Above each end wall of a generator housing, a cross piece ties the two long side beams together and holds the roof's edge. Both ends take the same part. Datum: middle of its outer face, at the top of the end wall; x runs inward.

- Side beams: inner faces at y = ±633 mm up to z = 196, then stepped in to ±566. They begin at x = 12; a 2 mm flange at their foot reaches in to y = ±600, and the lower inner face is flat from z = 8 to 188. Each has three 7.5 mm holes at x = 33, z = 19, 96 and 173.
- Corner posts, at one end of the housing only: flat tabs under z = 0 with 7.5 mm holes at x = 25, y = ±485 and ±570.
- Roof: its skirt hangs outside the face, with 7.5 mm holes at z = 211, y = ±169 and ±507. The roof's bend begins at z = 234.
- All joints use 6.3 mm thread-forming screws, driven from outside or below.
- Load: 0.6 kN of roof and snow.
- Outdoors; 800 a year.

The piece meets neighbours on four sides, so I fold a flat face on three of them: a 52 mm return at both ends for the side beams, and a 35 mm flange below for the posts. The top stays flat and slips behind the roof's skirt. All of it comes from one 2 mm DC01 blank, laser-cut, folded and powder-coated.

The face is full width up to 196 mm, then narrows to 1,132 mm, which keeps it under the 1,140 mm wide roof, and ends at 234 mm, just where the roof starts to bend. The end folds have a 10 mm inside radius for a rounded corner.

Plain shoulders would let rain in at both upper corners: the face is 2 mm thick and the side beams only begin at x = 12, so beside the roof a gap of about 10 x 60 mm would lie open to the sky. Each shoulder at z = 196 therefore has a lip folded inward, 25 mm deep and reaching from y = ±568 to ±633, with its inner corner cut back to ±575 from x = 11 on, clear of the bend where the beam steps up. It lies 2 mm above the beam's end, bedded in sealant. The rounded corner runs up to 196 mm as well, which leaves only 2 mm to fill under the lip, and up to 5 mm over the beam's rounded edge; from x = 11 on, the returns stop at 188 mm, below the beam's upper bend. The sealant must also close the notch of about 2 x 6 mm where the lip's fold ends at the rounded corner, and the 1 mm slit between that corner and the beam's end, from 188 mm up.

The side beams go up first and the piece is slid in from the end, since the lips would stop a beam that comes in from the side. Sealant fills the 2 mm slit beside the narrow top, and a bead 4 mm high along the lip's inner edge joins that top to the beam's step; the roof's side skirt comes down into it. Once the roof is on, its folded corner above the lip, open over about 8 x 8 mm, is filled with sealant too.

Every hole is a 5.1 mm pilot in which the screw forms its own thread, so no nuts are needed in places that nobody can reach. The layout is symmetrical and serves both ends; at the end without post tabs, four pilots stay empty.

As a beam 234 mm deep over the 1,266 mm between the side beams, 0.6 kN gives 95 N m and about 5 N/mm².

The model, in build123d:

```python
"""End fascia."""

from itertools import pairwise
from math import radians, sin, tan
from build123d import *

X, Y, Z = Vector(1, 0, 0), Vector(0, 1, 0), Vector(0, 0, 1)
NEAR, FAR = SIDES = (-1, 1)
BLOCK_H = 152
BEARER_H = 51
SOLE_T = 6
TANK_Z = BLOCK_H + BEARER_H + SOLE_T
TANK_H = 800
RAIL_T = 5
LENGTH, HALF = 3607, 635
PAD_T = 26
PAD_SEAT_T = 20
PAD_H = PAD_SEAT_T + PAD_T
SKID_Z = TANK_Z + TANK_H + RAIL_T + PAD_H
SKID_H = 216
SILL = SKID_Z + SKID_H
SHEET, WALL_H, CORNER_R, ROOF_R = 2, 1270, 12, 6
ROOF_BEND = ROOF_R + SHEET
EAVES = SILL + WALL_H
DOORS_X = 1291
FRONT_X = 3160
TAB = 35
TAB_SCREW_IN = 16
POST_SCREW_XS, POST_SCREW_YS, END_SCREW_X = (65, 185, 1130, 1242, 3210, 3545), (485, 570), 25
KEEPER_SCREW_X = 35
FASCIA_H, FASCIA_SCREW_X, FASCIA_SCREW_ZS = 196, 33, (19, 96, 173)
ROOF_HALF, ROOF_H, ROOF_SCREW_Z, ROOF_SCREW_PITCH = 570, 242, 211, 338
SKIRT_SCREW_PITCH = 800
HEADER_RETURN = 52
HEADER_LIP, LIP_YS = 25, (568, 575)  # the lips' depth; their inner edge, before and beside the side beam's step
TALL_LATCH_X = 946
KEEPER_T = 3
PILOT = 5.1


def facing(point, way):
    """A place whose z axis points along way."""
    return Plane(origin=point, z_dir=way).location


def within(seats, places):
    """Each place, in each of the seats."""
    return [seat * place for seat in seats for place in places]


def outline(*corners):
    """A closed sketch through (u, v) or (u, v, corner radius)."""
    points, runs = [Vector(*c[:2]) for c in corners], []
    for n, (corner, point) in enumerate(zip(corners, points)):
        back, on = (points[n - 1] - point).normalized(), (points[(n + 1) % len(points)] - point).normalized()
        if len(corner) == 2:
            runs.append([point])
            continue
        half, r = radians(back.get_angle(on)) / 2, corner[2]
        runs.append([point + back * (r / tan(half)), point + (back + on).normalized() * (r / sin(half) - r), point + on * (r / tan(half))])
    edges = []
    for run, following in zip(runs, runs[1:] + runs[:1]):
        edges += [Edge.make_three_point_arc(*run)] if len(run) == 3 else []
        edges.append(Edge.make_line(run[-1], following[0]))
    return Face(Wire(edges))


def oblong(u0, u1, v0, v1, *radius):
    return outline((u0, v0, *radius), (u1, v0, *radius), (u1, v1, *radius), (u0, v1, *radius))


def folded(points, t, radii=None):
    """The section of a folded sheet. The points run along one face, with the metal on their left; radii are inside."""
    points = [Vector(*p) for p in points]
    radii = radii if isinstance(radii, list) else [radii or t] * (len(points) - 2)
    lefts = [Z.cross((b - a).normalized()) for a, b in pairwise(points)]
    face, back = [(points[0],)], [(points[0] + lefts[0] * t,)]
    for point, (a, b), r in zip(points[1:], pairwise(lefts), radii):
        outside = a.cross(b).Z > 0
        face.append((point, r + t if outside else r))
        back.append((point + (a + b) * (t / (1 + a.dot(b))), r if outside else r + t))
    ends = [(points[-1],), (points[-1] + lefts[-1] * t,)]
    return outline(*[(p.X, p.Y, *r) for p, *r in face + ends + back[::-1]])


def along(axis, sketch, start, end, mode=Mode.ADD):
    """Extrudes sketches from start to end. Their u, v are y, z along X; x, z along Y; x, y along Z."""
    plane = Plane.YZ if axis is X else Plane.XZ if axis is Y else Plane.XY
    faces = [Pos(axis * min(start, end)) * (plane * face) for face in (sketch if isinstance(sketch, list) else [sketch])]
    extrude(faces, amount=abs(end - start), dir=axis, mode=mode)


def block(x0, x1, y0, y1, z0, z1, mode=Mode.ADD):
    along(Z, oblong(x0, x1, y0, y1), z0, z1, mode)


def drill(screws, d, depth, seat=Location()):
    """Holes under the heads of screws, for a piece that stands at seat."""
    with Locations([seat.inverse() * screw for screw in screws]):
        Cylinder(d / 2, depth, align=(Align.CENTER, Align.CENTER, Align.MAX), mode=Mode.SUBTRACT)


ABOUT = {NEAR: Rot(0, 0, 0), FAR: Rot(0, 0, 180)}
DOORWAYS = {"near": Pos(DOORS_X, -HALF, SILL), "far": Pos(FRONT_X, HALF, SILL) * ABOUT[FAR]}
KEEPERS = [seat * Pos(TALL_LATCH_X, 0, z) * Rot(0, turn, 0) for z, turn in ((0, 0), (WALL_H, 180)) for seat in DOORWAYS.values()]
KEEPER_SCREWS = [Pos(s * KEEPER_SCREW_X, TAB_SCREW_IN, KEEPER_T) for s in SIDES]
POST_SPOTS = [(x, s * (HALF - TAB_SCREW_IN)) for s in SIDES for x in POST_SCREW_XS] + [(END_SCREW_X, s * y) for s in SIDES for y in POST_SCREW_YS]
EAVES_SCREWS = [facing((x, y, EAVES - SHEET), -Z) for x, y in POST_SPOTS] + within(KEEPERS[2:], KEEPER_SCREWS)
HEADERS = [Pos(0, 0, EAVES), Pos(LENGTH, 0, EAVES) * ABOUT[FAR]]
FASCIAS = {s: Pos(LENGTH / 2, s * HALF, EAVES) * ABOUT[s] for s in SIDES}
FASCIA_SCREWS = within(HEADERS, [facing((FASCIA_SCREW_X, s * HALF, z), Y * s) for s in SIDES for z in FASCIA_SCREW_ZS])
ROOF_SCREWS = (within(HEADERS, [facing((-SHEET, ROOF_SCREW_PITCH * (n - 1.5), ROOF_SCREW_Z), -X) for n in range(4)])
               + within(FASCIAS.values(), [facing((SKIRT_SCREW_PITCH * (n - 1.5), HALF - ROOF_HALF, ROOF_SCREW_Z + ROOF_R), -Y) for n in range(4)]))

half, flat, top = HALF - SHEET, HALF - SHEET - CORNER_R, ROOF_HALF - 2 * SHEET
short, lip = CORNER_R - 1, FASCIA_H + 2 * SHEET  # just short of the side beams' ends; the top of the lips
with BuildPart() as header:
    along(Z, folded([(HEADER_RETURN, half), (0, half), (0, -half), (HEADER_RETURN, -half)], SHEET, CORNER_R - SHEET), ROOF_BEND, FASCIA_H)
    block(short, HEADER_RETURN, -half, half, FASCIA_H - ROOF_BEND, FASCIA_H, Mode.SUBTRACT)  # clear of the side beams' upper bend
    along(Y, folded([(0, FASCIA_H), (0, 0), (TAB, 0)], SHEET), TAB - half, half - TAB)
    block(0, SHEET, -flat, flat, 2 * SHEET, FASCIA_H)
    block(0, SHEET, -top, top, FASCIA_H, ROOF_H - ROOF_BEND)
    for s in SIDES:  # lips over the side beams' ends keep the rain out; they are bedded in 2 of sealant
        along(Y, folded([(short, lip), (0, lip), (0, FASCIA_H - SHEET)], SHEET), s * LIP_YS[0], s * flat)
        along(Z, outline((2 * SHEET, s * LIP_YS[0]), (short, s * LIP_YS[0]), (short, s * LIP_YS[1]), (HEADER_LIP, s * LIP_YS[1]),
                         (HEADER_LIP, s * half), (2 * SHEET, s * half, 2 * SHEET)), lip - SHEET, lip)
    drill(EAVES_SCREWS + ROOF_SCREWS + FASCIA_SCREWS, PILOT, 2 * SHEET, HEADERS[0])

result = header.part
```
